At a wafer-cleaning bench the operator takes a water or nitrogen gun out of the deck with one hand and drops it back without looking. Each gun needs a holder.
- Datum: the deck's top. The deck is polypropylene, 15 mm thick, with a 36.2 mm hole for each holder.
- The gun, about 0.3 kg, stands upright. Its tail is 20 mm in diameter and 45 mm long. Below it hangs a hose whose nut is 18.5 mm across its corners; all of this passes through the holder.
- The grip's foot, 34 x 26 mm, rests on the holder and must stay clear of liquid on the deck.
- The next holder's axis is 106 mm away, a side wall 59 mm.
- Splashes of HF and HCl, 15 to 40 °C.
- 40 a year, two on each bench.

Everything about this holder is round, so it is turned from polypropylene bar in two set-ups. PP withstands the splashes and can be welded to the deck.

The 24 mm bore lets the hose nut through and leaves 2 mm round the tail, so the gun drops in without careful aim. The grip's foot is wider than the bore and can't follow. The bore is 28 mm long, which limits the tail's lean to about atan(4 / 28) = 8 degrees. Its upper edge is lightly chamfered.

The flange stands 8 mm above the deck and keeps the foot out of spilled liquid. It is 82 mm across, which leaves 24 mm to the next holder, and its upper edge is bevelled by 2 mm.

A 36 mm neck fits the deck's hole and centres the holder. At 20 mm long it ends 5 mm below the deck, so drips from the gun fall clear of the deck's underside.

The part in FreeCAD (millimetres):

```python
"""Gun holder."""

import FreeCAD as App
import Part
from FreeCAD import Vector

HOLDER_D = 82
HOLDER_H = 8
HOLDER_NECK = 36
HOLDER_FOOT = -20
GUN_TAIL = 20


def turned(*profile):
    """Revolves a closed profile of (diameter, z) about z."""
    points = [Vector(d / 2, 0, z) for d, z in profile]
    section = Part.Face(Part.makePolygon(points + points[:1]))
    return section.revolve(Vector(0, 0, 0), Vector(0, 0, 1), 360)


result = turned(
    (GUN_TAIL + 4, HOLDER_FOOT),
    (HOLDER_NECK, HOLDER_FOOT),
    (HOLDER_NECK, 0),
    (HOLDER_D, 0),
    (HOLDER_D, HOLDER_H - 2),
    (HOLDER_D - 4, HOLDER_H),
    (GUN_TAIL + 5, HOLDER_H),
    (GUN_TAIL + 4, HOLDER_H - 0.5),
)
Part.show(result)
```
